Two cables meet a motor's leads in this box on top of its rear housing, a flat 52 × 70 mm. Fitters change cables here, so the top must open. IP65; 1,000 a year.

Datum: middle of the underside, x across, y rearward, z up. Total height with lid: 30 at most.

- Leads rise from a channel 11.5 wide, y −31 to 29.5.
- Power cable 10 mm, from the front at x 0, z 9.5. Feedback cable 9 mm, from +x at y −10.5, z 9. Each has a beaded rubber grommet, bead 3 wide.
- Mated plugs along y: 8.3 wide, 9.7 high, 24.7 long, plus a side latch; and 6 × 10 × 13.
- Earth screw on the housing at (9.5, 5.2).
- Housing threads M3 at (±9.5, −19.25) and (±8.8, 17); 2.5 mm pins at (−9.5, 10) and (10.5, −26).
- A clamp for both jackets seats at z 11.5, using the front threads and one at (10, −1.7).

Nearly every face has a pocket, bore or groove placed by a neighbour. At 1,000 a year I mill it from 6061 bar in four clampings, and a casting tool can wait. Inside corners are mostly R2.75, so one cutter does most of the work.

The box is 68 × 32 × 17 mm. On a 2.5 mm floor the taller plug reaches z 12.5, which leaves room above for wires to turn back. Windows in the floor let the sockets through on their leads, and a well opens onto the earth screw.

A grommet's bead needs a lip of 1.5 and a groove of 4 mm. The side wall is only 3 thick, so a boss 6 mm high stands out there; the front wall is thick enough.

The rim has a groove for a 1 mm O-ring, and a centre post carries a fifth lid screw. Underneath, a rebate 0.8 deep squeezes a 1 mm gasket by a fifth while the box stands on metal.

CAD program (CadQuery, mm):

```python
"""Junction box."""

import math
import cadquery as cq

EDGE = 0.3
M3 = 3
M3_CORE = 2.5
M3_CLEAR = 3.4
M3_FLAT_HEAD = 6.72
DRILL_PAST = 2  # the tap drill goes on past the thread
PIN_SLIP = 2.53
PIN_CORE = 2.3
PIN_DEPTH = 3.5
PIN_DRILL = 4.5
MILL_R = 2.75  # inside corners of pockets
BOX_W = 32
BOX_L = 68
BOX_H = 17
BOX_R = 2
LID_SCREWS = [(x, y) for x in (-11.25, 11.25) for y in (-27.5, 27.5)] + [(0, 0)]
LID_THREAD = 7
LID_GROOVE_W = 1.5
LID_GROOVE_DEPTH = 0.75
LID_GROOVE_R = 3.2
POST_RING_SEAT = 5.6
GASKET_R = 1
REBATE_W = 3.2
REBATE_DEPTH = 0.8
ROOM_X, ROOM_Y, BAY_X, BAY_Y, POST_D = 13, 22.75, 6.5, 31, 7
PAD_Z, LEDGE_Z, FLOOR_Z, PAD_FRONT, PAD_SIDE, PAD_END = 11.5, 3.5, 2.5, -16.2, 7.2, 1.5
WELL_FROM, WELL_END, WINDOW_END, LEDGE_END = 6, 13.2, -5, 24
CLAMP_SCREWS = [(-9.5, -19.25), (9.5, -19.25), (10, -1.7)]  # the first two go on into the housing
CLAMP_THREAD = 7
FLOOR_SCREWS, BOX_PINS = [(-8.8, 17), (8.8, 17)], [(-9.5, 10), (10.5, -26)]
POWER_D, POWER_Z = 10, 9.5
SIGNAL_D, SIGNAL_Z, SIGNAL_Y = 9, 9, -10.5  # entry in the side wall at +x
ENTRY_BOSS_H, ENTRY_BOSS_TOP, ENTRY_BOSS_FOOT, ENTRY_BOSS_R = 6, 8.5, 13.5, 6
CABLE_PLAY = 0.2
SLEEVE_T = 0.5
SEAL_LIP = 1.5
SEAL_GROOVE_W = 4
SEAL_GROOVE_H = 1.6
POWER_SOCKET_AT = -9.7


def outline(points, z):
    """A closed wire at height z from (x, y, r) corners, counter-clockwise; r rounds the corner."""
    wire = cq.Workplane(origin=(0, 0, z))
    for i, (x, y, r) in enumerate(points):
        corner = cq.Vector(x, y)
        back = (cq.Vector(*points[i - 1][:2]) - corner).normalized()
        ahead = (cq.Vector(*points[(i + 1) % len(points)][:2]) - corner).normalized()
        half = back.getAngle(ahead) / 2
        start = corner + back * (r / math.tan(half))
        middle = corner + (back + ahead).normalized() * (r / math.sin(half) - r)
        end = corner + ahead * (r / math.tan(half))
        wire = wire.lineTo(start.x, start.y) if i else wire.moveTo(start.x, start.y)
        wire = wire.threePointArc((middle.x, middle.y), (end.x, end.y))
    return wire.close()


def pocket(x0, y0, x1, y1):
    return [(x0, y0, MILL_R), (x1, y0, MILL_R), (x1, y1, MILL_R), (x0, y1, MILL_R)]


def drilled_from(body, z):
    """The body with its workplane at height z."""
    return body.copyWorkplane(cq.Workplane(origin=(0, 0, z)))


def tapped(body, points, z, thread):
    """A blind M3 hole at each point, down from height z."""
    return (
        drilled_from(body, z)
        .pushPoints(points).hole(M3, thread)
        .pushPoints(points).hole(M3_CORE, thread + DRILL_PAST)
    )


def reamed(body, points, d):
    """A pin hole at each point, from below: blind in the solid front end, right through where the floor is 2.5 thick."""
    slip = cq.Workplane().pushPoints(points).circle(d / 2).extrude(PIN_DEPTH)
    core = cq.Workplane().pushPoints(points).circle(PIN_CORE / 2).extrude(PIN_DRILL)
    return body.cut(slip).cut(core)


BAY = [(ROOM_X, ROOM_Y, MILL_R), (BAY_X, ROOM_Y, 3), (BAY_X, BAY_Y, MILL_R), (-BAY_X, BAY_Y, MILL_R), (-BAY_X, ROOM_Y, 3), (-ROOM_X, ROOM_Y, MILL_R)]
BOX_MOUTH = [(-ROOM_X, -ROOM_Y, MILL_R), (ROOM_X, -ROOM_Y, MILL_R), *BAY]
PADS = [(-ROOM_X, PAD_FRONT, MILL_R), (PAD_SIDE, PAD_FRONT, MILL_R), (PAD_SIDE, PAD_END, 2.5), (ROOM_X, PAD_END, MILL_R)]
BOX_ROOM = [*PADS, *BAY]
BOX_SEAT = [*PADS, BAY[0], BAY[-1]]  # the feedback socket stops against the ledge that this leaves
BOX_WELL = pocket(WELL_FROM, PAD_END, ROOM_X, WELL_END)  # the earth lug lies in it, on the housing
FRONT_WINDOW = [*PADS[:2], (PAD_SIDE, WINDOW_END, MILL_R), (-POST_D / 2, WINDOW_END, MILL_R),  # the power socket passes it, with its leads on
                (-POST_D / 2, POWER_SOCKET_AT, 1), (-ROOM_X, POWER_SOCKET_AT, MILL_R)]
REAR_WINDOW = pocket(-BAY_X, LEDGE_END, BAY_X, BAY_Y)
BOX_POCKETS = [(BOX_MOUTH, BOX_H, PAD_Z), (BOX_ROOM, PAD_Z, LEDGE_Z), (BOX_SEAT, LEDGE_Z, FLOOR_Z),
               (BOX_WELL, FLOOR_Z, 0), (FRONT_WINDOW, FLOOR_Z, 0), (REAR_WINDOW, LEDGE_Z, 0)]
# local y points out of the wall
POWER_ENTRY = cq.Plane((0, -BOX_L / 2, POWER_Z), (1, 0, 0), (0, 0, -1))
SIGNAL_ENTRY = cq.Plane((BOX_W / 2 + ENTRY_BOSS_H, SIGNAL_Y, SIGNAL_Z), (0, 1, 0), (0, 0, -1))
ENTRIES = [(POWER_ENTRY, POWER_D, BOX_L / 2 + PAD_FRONT + 1), (SIGNAL_ENTRY, SIGNAL_D, BOX_W / 2 + ENTRY_BOSS_H - PAD_SIDE + MILL_R)]


def box_outline():
    """With the boss that holds the feedback cable's seal."""
    x, y = BOX_W / 2, BOX_L / 2
    boss = [(x, -ENTRY_BOSS_FOOT, ENTRY_BOSS_R), (x + ENTRY_BOSS_H, -ENTRY_BOSS_TOP, BOX_R), (x + ENTRY_BOSS_H, ENTRY_BOSS_TOP, BOX_R), (x, ENTRY_BOSS_FOOT, ENTRY_BOSS_R)]
    return [(-x, -y, BOX_R), (x, -y, BOX_R), *[(a, SIGNAL_Y + b, r) for a, b, r in boss], (x, y, BOX_R), (-x, y, BOX_R)]


def entry_bore(entry, cable, length):
    """Lip, groove for the grommet's bead, and the jacket's hole."""
    jacket, groove, end = (cable + CABLE_PLAY) / 2, cable / 2 + SEAL_GROOVE_H, SEAL_LIP + SEAL_GROOVE_W
    lip = jacket + SLEEVE_T
    return (
        cq.Workplane(entry)
        .polyline([(0, 0), (lip + EDGE, 0), (lip, -EDGE), (lip, -SEAL_LIP), (groove, -SEAL_LIP), (groove, -end), (jacket, -end), (jacket, -length), (0, -length)])
        .close()
        .revolve(360, (0, 0), (0, 1))
    )


def lid_seal_line():
    """The middle of the box's rim, inside the four corner screws."""
    x, y, bay_x, bay_y = (size + (BOX_W / 2 - ROOM_X) / 2 for size in (ROOM_X, ROOM_Y, BAY_X, BAY_Y))
    side = [(x, -y), (x, y), (bay_x, y), (bay_x, bay_y)]
    return outline([(*xy, LID_GROOVE_R) for xy in side + [(-a, b) for a, b in reversed(side)]], BOX_H)


rebate = (
    cq.Workplane()
    .rect(BOX_W - 2 * REBATE_W, BOX_L - 2 * REBATE_W)
    .extrude(REBATE_DEPTH)
    .edges("|Z")
    .fillet(GASKET_R)
)
box = (
    outline(box_outline(), REBATE_DEPTH)
    .extrude(BOX_H - REBATE_DEPTH)
    .faces(">Z")
    .edges()
    .chamfer(EDGE)
    .union(rebate)
)
for corners, top, floor in BOX_POCKETS:
    box = box.cut(outline(corners, floor).extrude(top - floor))
box = box.union(cq.Workplane(origin=(0, 0, FLOOR_Z)).circle(POST_D / 2).extrude(BOX_H - FLOOR_Z))
for entry, cable, length in ENTRIES:
    box = box.cut(entry_bore(entry, cable, length))

lid_groove = (
    lid_seal_line().offset2D(LID_GROOVE_W / 2).extrude(-LID_GROOVE_DEPTH)
    .cut(lid_seal_line().offset2D(-LID_GROOVE_W / 2).extrude(-LID_GROOVE_DEPTH))
)
box = box.cut(lid_groove)
box = drilled_from(box, BOX_H).pushPoints([(0, 0)]).hole(POST_RING_SEAT, LID_GROOVE_DEPTH)  # a small O-ring seals the middle screw
box = tapped(box, LID_SCREWS, BOX_H, LID_THREAD)
box = tapped(box, CLAMP_SCREWS[2:], PAD_Z, CLAMP_THREAD)
box = drilled_from(box, PAD_Z).pushPoints(CLAMP_SCREWS[:2]).hole(M3_CLEAR)
box = drilled_from(box, FLOOR_Z).pushPoints(FLOOR_SCREWS).cskHole(M3_CLEAR, M3_FLAT_HEAD, 90)
box = reamed(box, BOX_PINS, PIN_SLIP)

result = box
```
